The fixed roof covers the front of a delivery robot and seals round its lidar. Datum is the lidar's axis at the top face of the rim plate. The lidar is 74 mm across and stands on its own metal seat, where a gasket of 78 to 90 mm diameter must be pressed from above at height 73. The nose shell's edge, at height 3, lies 79 mm forward and 236 mm to each side. A moving lid, 48 mm high at its crown, begins at a seam 110 mm behind. Lid hinges reach height 41, 86 mm behind, and two radio antennas lie 80 mm behind, 175 mm to each side. An emergency stop with a 16 mm barrel goes 34 mm forward and 88 mm right. Ribs bonded underneath will hold the roof down. Rain and strong sun; 100 a year.

Antennas underneath rule out metal. At 100 a year I vacuum-form the roof from ASA, 4 mm thick, which withstands sun and lets radio through.

Its crown matches the lid's, 48 mm above the rim plate, which also clears the hinges. The rear edge stops 2 mm short of the seam plane, and the skirt starts 1 mm above the nose shell.

Round the lidar the skin rises in a cone to height 77, so its underside presses the gasket at 73. The cone's sides slope by 12 degrees to leave the tool, with an 8 mm blend at the foot and a 12 mm round at the top. The top measures 116 mm before rounding, and about 96 mm stays flat, enough for the 90 mm gasket. The lidar passes through a 76 mm hole, so its load never reaches the plastic.

The stop button needs a level seat on a curved roof. A small raised pad gives it one, with a 16.2 mm hole and a flat underside for the nut.

CAD program (CadQuery, mm):

```python
"""Roof. The lidar's axis meets the rim plate's top face at (-220, 0, 668); forward is -x, right is +y and up is +z."""

import math
import cadquery as cq

NOSE_X, TAIL_X, HALF_W = -366, 342, 245
NOSE_BOW, NOSE_CORNER, TAIL_BOW, TAIL_CORNER = 520, 86, 1000, 92
ROOF_Z = 672
TOP_Z = 716
SEAM_X = -110
LID_GAP = 4
WALL = 4
CROWN = ((ROOF_Z - 3, 66, 5, 21), (702, 68, 7, 24), (TOP_Z - 1, 130, 23, 36), (TOP_Z, 262, 135, 150))
LIDAR_X = -220
LIDAR_Z = 745
LIDAR_D = 74
CONE_R, CONE_SLOPE, CONE_ROUND, CONE_BLEND = 58, 12, 12, 8
ROOF_HOLE = LIDAR_D + 2
STOP_AT, STOP_PAD_R, PANEL_HOLE = (-254, 88, 707), 18, 16.2


def plan(z, front, side, rear, inside=0):
    """The body's outline at a height: bowed ends, round corners, straight flanks."""
    marks = []
    for x, bow, corner, way in ((NOSE_X + front, NOSE_BOW, NOSE_CORNER, -1), (TAIL_X - rear, TAIL_BOW, TAIL_CORNER, 1)):
        bow, r = bow - side, corner - (side + inside) / 2
        cy = HALF_W - side - r
        a = math.asin(cy / (bow - r))
        cx = x - way * (bow - (bow - r) * math.cos(a))
        b = math.pi / 2
        half = [(cx + way * r * math.cos(t), cy + r * math.sin(t)) for t in (b, (a + b) / 2, a)]
        marks += [cq.Vector(u, way * v, z) for u, v in (*half, (x, 0), *[(u, -v) for u, v in half[::-1]])]

    def arc(k):
        return cq.Edge.makeThreePointArc(*marks[k:k + 3])

    return cq.Wire.assembleEdges([
        *map(arc, (0, 2, 4)),
        cq.Edge.makeLine(marks[6], marks[7]),
        *map(arc, (7, 9, 11)),
        cq.Edge.makeLine(marks[13], marks[0]),
    ])


def rings(controls, wall, count):
    """Rows along a Bezier profile, moved in by a wall's thickness."""
    rows = []
    for k in range(count):
        t, points = k / (count - 1), controls
        while len(points) > 1:
            a, b = points[:2]
            points = [[u + (v - u) * t for u, v in zip(p, q)] for p, q in zip(points, points[1:])]
        z, *insets = points[0]
        slopes = [(v - u) / (b[0] - a[0]) for u, v in zip(a[1:], b[1:])]
        drop = wall * slopes[1] / math.hypot(1, slopes[1])
        inner = [i - drop * m + wall * math.hypot(1, m) for i, m in zip(insets, slopes)]
        rows.append((z - drop, *inner, inner[1] - insets[1]))
    return rows


def crown_body(wall):
    return cq.Workplane(obj=cq.Solid.makeLoft([plan(*r) for r in rings(CROWN, wall, 13)]))


def mound(radius, top, foot, slope, edge, wall):
    lean = math.radians(slope)
    r = radius + wall * (math.tan(lean) - 1 / math.cos(lean))
    return (
        cq.Workplane("XZ")
        .polyline([(0, foot), (r + (top - wall - foot) * math.tan(lean), foot), (r, top - wall), (0, top - wall)])
        .close()
        .revolve(360, (0, 0, 0), (0, 1, 0))
        .faces(">Z")
        .edges()
        .fillet(edge - wall)
    )


def roof_body(wall):
    cone = mound(CONE_R, LIDAR_Z, ROOF_Z + 8, CONE_SLOPE, CONE_ROUND, wall)
    seat = mound(STOP_PAD_R, STOP_AT[2], ROOF_Z + 14, CONE_SLOPE, WALL + 3, wall)
    reach = CONE_R + 22
    around_cone = cq.selectors.BoxSelector(
        (LIDAR_X - reach, -reach, ROOF_Z), (LIDAR_X + reach, reach, LIDAR_Z + 1), boundingbox=True
    )
    return (
        crown_body(wall)
        .union(cone.translate((LIDAR_X, 0, 0)))
        # the freeform seam where the cone meets the crown
        .edges(around_cone)
        .filter(lambda e: e.geomType() not in ("CIRCLE", "LINE"))
        .fillet(CONE_BLEND + wall)
        .union(seat.translate((STOP_AT[0], STOP_AT[1], 0)))
    )


outer, inner = roof_body(0), roof_body(WALL)
front = (
    cq.Workplane("XY")
    .box(SEAM_X - LID_GAP / 2 - NOSE_X, 600, LIDAR_Z + 1 - ROOF_Z, centered=(False, True, False))
    .translate((NOSE_X, 0, ROOF_Z))
)
panel_hole = cq.Workplane("XY", origin=STOP_AT).circle(PANEL_HOLE / 2).extrude(-(WALL + 1))
roof_hole = cq.Workplane("XY", origin=(LIDAR_X, 0, LIDAR_Z)).circle(ROOF_HOLE / 2).extrude(-(WALL + 1))

result = outer.intersect(front).cut(inner).cut(panel_hole).cut(roof_hole)
```
